Something has to hold a transformer yoke between its two clamping channels without a hole through the sheets. There are four such places in each transformer, 1,200 a year.

Seen along the yoke, with the origin at its centre: the yoke is 180 mm high, and its top and bottom faces are 60 mm wide. The channels' webs are 140 mm high, with outer faces 103 mm either side of the centre. Slots 56 mm long and 12 mm deep, with fully round ends, in the channels' flanges, directly outside the webs, leave a way round.

Cramps press the yoke with 24 kN while you fit the part. Two of them then share that load, over four legs. The yoke's flux induces 9 V in any closed loop round it. The place gets hot, well over 100 °C, and can't be reached later.

Each leg takes 24 / 4 = 6 kN, and the part encloses the yoke's flux. A closed steel strap would be a shorted turn at 9 V, so the loop must not conduct.

I wind resin-rich glass tape in place, under tension, while the cramps hold the yoke, and cure it there. It needs no buckle, and it takes up whatever size the stacked yoke has.

The band is 40 mm wide and 2 mm thick. That is 80 mm² a leg, or 75 MPa, which is modest for glass laid along the pull. The slot's round ends leave 2 mm at each edge beside the web, and 10 mm of the slot's depth stays free to pass the tape.

It runs straight down both webs, and slants from their corners to the yoke's 60 mm faces. There it presses on the sheets' edges from above and below.

CAD program (build123d, mm):

```python
"""Yoke band. Glass tape round a yoke and the webs of both its clamps."""

from build123d import *

CORE_STEPS = [(180, 30), (160, 51), (135, 66), (100, 81), (60, 90)]  # width of the sheets, and how far their packet reaches from the middle
YOKE_CLAMP_H = 140
YOKE_CLAMP_T = 7
TIE_T = 5
TIE_STRIP_T = 1
BAND_W = 40
BAND_T = 2
YOKE_H, CORE_HALF = CORE_STEPS[0][0], CORE_STEPS[-1][1]
TIE_Y = CORE_HALF + TIE_STRIP_T
CLAMP_Y = TIE_Y + TIE_T

x, y, crown = CLAMP_Y + YOKE_CLAMP_T, YOKE_CLAMP_H / 2, CORE_STEPS[0][1]
half = [(x, -y), (x, y), (crown, YOKE_H / 2), (-crown, YOKE_H / 2)]
inside = half + [(-a, -b) for a, b in half]
with BuildPart() as band:
    with BuildSketch():
        Polygon(*inside, align=None)
        offset(amount=BAND_T)
        Polygon(*inside, align=None, mode=Mode.SUBTRACT)
    extrude(amount=BAND_W / 2, both=True)

result = band.part
```
